We need the sliding tongue that fetches one drink from a store pocket and carries it on a lift.

Origin: the item's centre, on the tongue's top; +y points to the pocket, +x to the right. The item stands in a cup 73.5 mm across and weighs 0.8 kg. In the pocket, 100 mm further on, the tongue enters a slot 38 mm wide that ends 43 mm beyond the item's centre. It goes in with its top 11 mm below the pocket's floor.

It sits on a rail block centred at (31, -62.5) with four M3 threads, 15 apart in x and 10 in y. A drive rack below takes M3 screws at (1, -69) and (1, -45). Fixed 4.2 mm pegs at x = 46, y = -69.6 and 44.6, must end the 100 mm stroke. An inductive switch below (-14, -75) detects it when home.

Drinks drip on it. 400 a year.

Dripping drinks call for stainless, and the inductive switch sees ferritic steel best, so I choose grade 430. The piece is 2 mm sheet, laser-cut, with one fold.

The tongue is 32 mm wide, 3 mm clear of each side of the slot. At the front screw hole of the rack, 45 mm from the item's centre, it sees 8 x 45 / (28.6 x 2² / 6) = 19 MPa.

Its tip turns up 8 mm to keep the cup from sliding off, and still passes 3 mm under the pocket's floor. The tip ends 41.5 mm from the item's centre, 1.5 mm short of the slot's end.

At the rear the sheet widens over the rail block. A tab 10 mm wide reaches out there between the pegs: 114.2 - 4.2 - 10 = 100 mm of stroke. All screw holes are 3.4 mm.

The part in FreeCAD (millimetres):

```python
"""Fork, the sliding tongue. The origin lies on its top, 120 mm from the item's centre toward the pocket, so the brief's y is this program's y + 120."""

import FreeCAD as App
import Part
from FreeCAD import Vector

SHEET = 2
FORK_Y = (-197, -78.5)
FORK_WIDTH = 32
FORK_TIP = 8
FORK_RAIL_X = 31
RACK = (10, 8)
RACK_HOLES = (8, 32)
RACK_HOLE_Y = -5
FORK_RACK_X = -4
MGN9 = dict(rail=(9, 6.5), pitch=20, sink=3.5, block=(29, 20), height=10, clear=2, holes=(10, 15), thread=3)  # profile rail MGN9C
CLEAR = {3: 3.4, 3.5: 4, 4: 4.5, 5: 5.5, 6: 6.6}  # clearance holes; a hole of a thread's own size is tapped


def grid(dx, dy, x=0, y=0):
    return [(x + i * dx / 2, y + k * dy / 2) for i in (-1, 1) for k in (-1, 1)]


def seen_from_above(place, points):
    """x and y of points that are given in a place's own frame."""
    seen = [place.multVec(Vector(x, y, 0)) for x, y in points]
    return [(p.x, p.y) for p in seen]


def rounded(corners):
    """A face through square corners (x, y) or (x, y, radius)."""
    points = [Vector(c[0], c[1], 0) for c in corners]
    bends = []
    for i, (q, c) in enumerate(zip(points, corners)):
        radius = c[2] if len(c) > 2 else 0
        a = (points[i - 1] - q).normalize()
        b = (points[(i + 1) % len(points)] - q).normalize()
        middle = q + (a + b) * radius - (a + b).normalize() * radius
        bends.append((radius, q + a * radius, middle, q + b * radius))
    edges = []
    for i, (radius, start, middle, end) in enumerate(bends):
        edges.append(Part.LineSegment(bends[i - 1][3], start).toShape())
        if radius:
            edges.append(Part.Arc(start, middle, end).toShape())
    return Part.Face(Part.Wire(edges))


def holes(d, points, reach=12):
    """Holes along z, through all that lies within reach of the top."""
    return [Part.makeCylinder(d / 2, 2 * reach, Vector(x, y, -reach)) for x, y in points]


RACK_SCREWS = [(x, RACK_HOLE_Y) for x in RACK_HOLES]


def spots(places, points=((0, 0),)):
    return [p for place in places for p in seen_from_above(place, points)]


SHELF = -SHEET - MGN9["height"]  # height of the rail's foot, from the tongue's top
FORK_RACK = App.Placement(Vector(FORK_RACK_X, FORK_Y[0], -SHEET - RACK[1]), App.Rotation(Vector(0, 0, 1), 90))
FORK_BLOCK_Y = FORK_Y[0] + MGN9["block"][0] / 2
FORK_BLOCK = App.Placement(Vector(FORK_RAIL_X, FORK_BLOCK_Y, SHELF), App.Rotation(Vector(0, 0, 1), 90))
FORK_TAB_X, FORK_TAB = 46, 10


def make_fork():
    (tail, tip), half = FORK_Y, FORK_WIDTH / 2
    wing, edge, tab = tail + MGN9["block"][0], FORK_RAIL_X + 12, FORK_TAB / 2

    # the section of the sheet in y and z, bent at an inside radius of one thickness
    section = rounded([(wing + 6, -SHEET), (tip, -SHEET, 2 * SHEET), (tip, FORK_TIP),
                       (tip - SHEET, FORK_TIP), (tip - SHEET, 0, SHEET), (wing + 6, 0)])
    section.Placement = App.Placement(Vector(-half, 0, 0), App.Rotation(Vector(0, 1, 0), Vector(0, 0, 1), Vector(1, 0, 0)))
    tongue = section.extrude(Vector(FORK_WIDTH, 0, 0))

    plate = rounded([(-half, tail, 3), (edge, tail, 2), (edge, FORK_BLOCK_Y - tab), (FORK_TAB_X + 4, FORK_BLOCK_Y - tab), (FORK_TAB_X + 4, FORK_BLOCK_Y + tab),
                     (edge, FORK_BLOCK_Y + tab), (edge, wing, 2), (half, wing, 4), (half, wing + 6), (-half, wing + 6)]).extrude(Vector(0, 0, -SHEET))

    fork = tongue.fuse(plate).removeSplitter()
    return fork.cut(holes(CLEAR[3], spots([FORK_BLOCK], grid(*MGN9["holes"])) + spots([FORK_RACK], RACK_SCREWS)))


result = make_fork()
Part.show(result)
```
